Twenty a year of the post that nods the head and holds the servo for its sideways tilt. All sizes are from the nod pin, with y positive to the rear and z up.

The pin is 5 mm thick and fixed in two cheeks 19.6 mm apart; the post turns on it, 27 degrees each way. A push rod, 5.4 mm thick with an 8 mm eye, joins the post 24 mm ahead of the pin at the same level, on a 3 x 18 mm steel pin, knurled at one end, that must stay fast in the post. The tilt servo measures 25 x 45 x 35 mm. Its output axis runs fore and aft 76 mm above the nod pin, its tail points down, and it has a horn at front and back, 41 mm over both. Two M2 x 6 screws hold it from the front, 18 mm apart and 31 mm below its axis, and it has a bus socket at each side, 23 mm below the axis. The head's fork hangs on both horns, 43 mm apart inside, with a 22 mm boss at each end that reaches in 1 mm to the horn, its rim there bevelled 1 mm wide and 0.6 mm deep.

The rod pushes or pulls with up to 204 N while the lever is level, and 225 N at 25 degrees, where its drive ends. The tilt servo gives up to 4.9 N m. The head and neck weigh 0.7 kg. Indoor use.

Seen from the side this is an L: a lever forward to the rod and a stem up to the servo. Rod force and head weight both act in that plane, and the tilt servo's torque bends the stem sideways. It is printed in PETG.

The post is 19 mm wide, to run between the cheeks, with a 5.25 mm bore on the pin. The lever's end has a 6 mm slot for the rod, so the 3 mm pin is held on both sides. The pin's hole is tight, closed at one end and open at the other, where the pin goes in. Its knurl goes in last and bites the lever, since a plain pin would work out of a printed hole.

The stem is solid, 18 x 19 mm. If the head jams, the rod gives 204 × 0.024 = 4.9 N m, and the stem sees 4,900 / 1,026 = 4.8 MPa. If the tilt servo stalls too, it adds 4,900 / 1,083 = 4.5 MPa. That makes 9.3 MPa at the corners, under half of the 20 MPa that printed PETG holds across its layers.

Above it a bay takes the servo tail first from the top. Its walls are 3.3 mm at the sides and below, 2.7 mm in front and 2.5 mm behind. It is 40.4 mm deep fore and aft, which leaves 1.3 mm to the fork at each end, and 0.6 mm to the edges of the fork's bosses.

CAD program (build123d, mm):

```python
"""Neck post."""

import math
from collections import namedtuple
from build123d import *

ADD = Mode.ADD
CUT = Mode.SUBTRACT
X, Y, Z = Vector(1, 0, 0), Vector(0, 1, 0), Vector(0, 0, 1)
HERE = Location()
PLAY = 0.2  # round a servo in its bay, each side
PIN_PRESS = 0.02
LEAD_HOLE = 11.5  # passes a bus plug of 10 x 4
Screw = namedtuple("Screw", "name d length head high grip clear pilot room")
SERVO_SCREW = Screw("Servo screw", 2, 6, 4, 1.6, 2, 2.4, 0, 4.6)
Servo = namedtuple("Servo", "name width head tail half face horn circle mount screw socket twin rated stall speed")
MEDIUM = Servo("Medium servo", 25, 10, 35, 17.5, 20.5, 20, 14, (9, -31), SERVO_SCREW, -23, True, 1.6, 4.9, 450)
NECK_LEVER = 24
NECK_ROLL = Vector(0, 0, 76)


def on(point, z, y=None):
    """A place at a point, with its z axis, and its y axis if that matters."""
    return Location(Plane(point, z_dir=z) if y is None else Plane(point, x_dir=Vector(y).cross(Vector(z)), z_dir=z))


def disc(d, u=0, v=0):
    with BuildSketch() as sketch:
        with Locations((u, v)):
            Circle(d / 2)
    return sketch.sketch


def poly(*corners):
    """Corners (u, v), or (u, v, radius)."""
    points = [c[:2] for c in corners]
    if sum(a[0] * b[1] - a[1] * b[0] for a, b in zip(points, points[1:] + points[:1])) < 0:
        points.reverse()
    with BuildSketch() as sketch:
        Polygon(*points, align=None)
        for u, v, radius in (c for c in corners if len(c) > 2 and c[2]):
            fillet(sketch.vertices().sort_by_distance((u, v, 0))[0], radius)
    return sketch.sketch


def rect(u0, u1, v0, v1, radius=0):
    return poly((u0, v0, radius), (u1, v0, radius), (u1, v1, radius), (u0, v1, radius))


def lobe(a, d_a, b, d_b):
    """Two circles and the tangents between them."""
    a, b = Vector(a), Vector(b)
    along = (b - a).normalized()
    turn = math.degrees(math.acos((d_a - d_b) / 2 / (b - a).length))
    left, right = along.rotate(Axis.Z, turn), along.rotate(Axis.Z, -turn)
    with BuildSketch() as sketch:
        with BuildLine():
            ThreePointArc(a + left * d_a / 2, a - along * d_a / 2, a + right * d_a / 2)
            Line(a + right * d_a / 2, b + right * d_b / 2)
            ThreePointArc(b + right * d_b / 2, b + along * d_b / 2, b + left * d_b / 2)
            Line(b + left * d_b / 2, a + left * d_a / 2)
        make_face()
    return sketch.sketch


def across(axis, at):
    """The sketch plane across an axis. X: (y, z); Y: (x, z); Z: (x, y)."""
    return {"X": Plane.YZ.offset(at), "Y": Plane.XZ.offset(-at), "Z": Plane.XY.offset(at)}[axis].location


def pad(axis, outlines, start, end, mode=ADD, at=HERE):
    """Extrudes one sketch, or a list of them, along an axis."""
    faces = [at * across(axis, start) * face for outline in (outlines if isinstance(outlines, list) else [outlines]) for face in outline.faces()]
    extrude(faces, amount=end - start, dir=(at * Pos({"X": X, "Y": Y, "Z": Z}[axis])).position - at.position, mode=mode)


def block(x0, x1, y0, y1, z0, z1, mode=ADD, at=HERE):
    pad("Z", rect(x0, x1, y0, y1), z0, z1, mode, at)


def spun(profile, mode=ADD, at=HERE):
    """Revolves corners (radius, z) about the z axis of a place, or of each in a list."""
    solid = revolve(Plane.XZ * poly(*profile), Axis.Z, mode=Mode.PRIVATE)
    add([place * solid for place in (at if isinstance(at, list) else [at])], mode=mode)


Fixing = namedtuple("Fixing", "screw places reach")


def drill(*fixings):
    """Head room and clearance in the upper piece, the pilot hole in the lower."""
    for screw, places, reach in fixings:
        end = -screw.length - 1.5 if screw.pilot else -screw.grip - 0.1
        tip = [(screw.clear / 2, -screw.grip), (screw.pilot / 2, -screw.grip), (screw.pilot / 2, end)] if screw.pilot else [(screw.clear / 2, end)]
        spun([(0, reach), (screw.room / 2, reach), (screw.room / 2, 0), (screw.clear / 2, 0), *tip, (0, end)], CUT, places)


def tail_screws(servo, at, reach=10):
    return Fixing(servo.screw, [at * Pos(side * servo.mount[0], servo.mount[1], servo.half + servo.screw.grip) for side in (-1, 1)], reach)


def bay_walls(servo, at, head=-13, back=None, wall=3.3):
    """The block round a servo's tail, as far as head."""
    half = servo.width / 2 + PLAY + wall
    outline = poly((-half, head), (-half, -servo.tail - PLAY - wall, 3), (half, -servo.tail - PLAY - wall, 3), (half, head))
    pad("Z", outline, -(back or servo.face - 0.3), servo.face - 0.3, ADD, at)


def bay(servo, at, slide=0, drop=0, leads=(8, 8), reach=10):
    """A servo's pocket. It slides in tail first, or drops in horn first; leads: the length of the plug holes at -x and +x."""
    half, horn = servo.width / 2 + PLAY, servo.horn + 1.5
    block(-half, half, -servo.tail - PLAY, servo.head + PLAY + slide, -servo.half - PLAY - drop, servo.half, CUT, at)
    pad("Z", lobe((0, 0), horn, (0, slide + servo.head), horn) if slide else disc(horn), -servo.face - 0.3 if servo.twin else 0, servo.face + 0.3, CUT, at)
    pad("X", disc(LEAD_HOLE, servo.socket, 0), -half - leads[0], half + leads[1], CUT, at)
    drill(tail_screws(servo, at, reach))


HEAD_HORN = on((0, 0, 0), -Y, Z)
HEAD_SERVO = Pos(NECK_ROLL) * HEAD_HORN
POST_HALF = 9.5
ROD_HALF = 2.7

with BuildPart() as part:
    pad("X", [lobe((0, 0), 18, (-NECK_LEVER, 0), 11), rect(-9, 9, 0, 39)], -POST_HALF, POST_HALF)
    pad("X", disc(10, -NECK_LEVER, 0), -15, 15)
    block(-ROD_HALF - 0.3, ROD_HALF + 0.3, -NECK_LEVER - 8, -NECK_LEVER + 8, -10, 10, CUT)
    bay_walls(MEDIUM, HEAD_SERVO, 0)
    bay(MEDIUM, HEAD_SERVO, slide=10)
    pad("X", disc(5.25), -12, 12, CUT)
    pad("X", disc(3 - PIN_PRESS, -NECK_LEVER, 0), -9, 9, CUT)
    pad("X", disc(3.4, -NECK_LEVER, 0), 9, 16, CUT)

result = part.part
```
